- Job: keep a wound transformer ring central on its clamping bolt, and let cooling air through the ring's eye.
- Datum: the ring's middle. Its axis is horizontal; angles run from the right, seen from the front.
- Ring: taped winding, 98 long, eye 64 across. The eye's edges are rounded at R14.5. Tape and turns make its wall uneven.
- Bolt: M10 on the axis, bare steel. The winding carries mains voltage.
- Clamp: a steel dish at each end reaches into the eye, its flat floor 39.6 from the middle. Rubber pads between the dishes and the ring must take the bolt's whole force.
- Air: each dish has ten radial slots, 18 x 8, centred at radius 30, at 0°, 36°, 72° and so on. None may be covered.
- Load: if the pads slip, the ring hangs on the bolt through this part. It weighs some 19 kg by estimate, so 190 N.
- Heat: some 100 °C expected in the winding.
- 3,000 a year.

The eye's wall is uneven, so a ready-made spider would need fitting to each ring. I pour epoxy into the eye instead. It takes the wall's shape, bonds to the tape and insulates the winding from the bolt. A silicone plug keeps the air channels open and a waxed mandrel the bolt's hole. The channels run straight through, so both draw out.

- **Length:** 73.2, which ends 39.6 - 36.6 = 3 short of each dish. The bolt therefore squeezes only the pads.
- **Hub:** 22 across with an 11 hole, 0.5 clear of the bolt all round.
- **Spokes:** five, 6 thick, the first at 18°. Each lies between two slots and covers neither. About 3,217 - 380 - 630 = 2,200 mm² of the eye stays open.
- **Strength:** one spoke stands upright. If it carried the ring alone, it would see 190/(6 x 73.2) = 0.4 MPa. The roots are rounded at R3.

CAD program (CadQuery, mm):

```python
"""Centre potting. The origin is the ring's middle; z runs along its axis to the front, y points up."""

import cadquery as cq

CLEAR_M10 = 11
COMMON = (41.5, 100.5, 85, 7, 5)  # each winding is the room that its turns fill
SERIES = (32.5, 104, 97, 14, 8)
FILM = 0.5  # glass cloth tape, lapped all round the core's insulation and each winding; all insulation is of class F
TAPE = (SERIES[0] - FILM, SERIES[1] + FILM, SERIES[2] + 2 * FILM, SERIES[3] + FILM, SERIES[4] + FILM)
PAD_SQUEEZED = 3.6
DISH_DEPTH = 13
DISH_SLOTS = 10
POTTING_PLAY = 3  # to each dish, so that the bolt's whole force goes through the pads
POTTING_H = TAPE[2] + 2 * (PAD_SQUEEZED - DISH_DEPTH - POTTING_PLAY)
POTTING_HUB, SPOKES, SPOKE_T = 22, 5, 6


def ring_section(inner, outer, height, inner_r, outer_r):
    """Section of a ring about z."""
    return (
        cq.Sketch()
        .push([((inner + outer) / 2, 0)])
        .rect(outer - inner, height)
        .reset()
        .vertices("<X")
        .fillet(inner_r)
        .reset()
        .vertices(">X")
        .fillet(outer_r)
        .reset()
    )


def potting_star():
    star = cq.Workplane("XY").circle(POTTING_HUB / 2).extrude(POTTING_H / 2, both=True)
    spoke = cq.Workplane("XY").box(COMMON[0], SPOKE_T, POTTING_H, centered=(False, True, True))
    for i in range(SPOKES):
        star = star.union(spoke.rotate((0, 0, 0), (0, 0, 1), i * 360 / SPOKES))
    # the roots of the spokes
    roots = cq.selectors.BoxSelector((-POTTING_HUB, -POTTING_HUB, -1), (POTTING_HUB, POTTING_HUB, 1))
    star = star.edges("|Z").edges(roots).fillet(SPOKE_T / 2)
    return star.rotate((0, 0, 0), (0, 0, 1), 180 / DISH_SLOTS)


# cast in the toroid's eye, which it holds central on the bolt; the air passes between its spokes
toroid = cq.Workplane("XZ").placeSketch(ring_section(*TAPE)).revolve(360, (0, 0, 0), (0, 1, 0))
bolt_hole = cq.Workplane("XY").circle(CLEAR_M10 / 2).extrude(POTTING_H, both=True)
potting = potting_star().cut(toroid).cut(bolt_hole)

result = potting
```
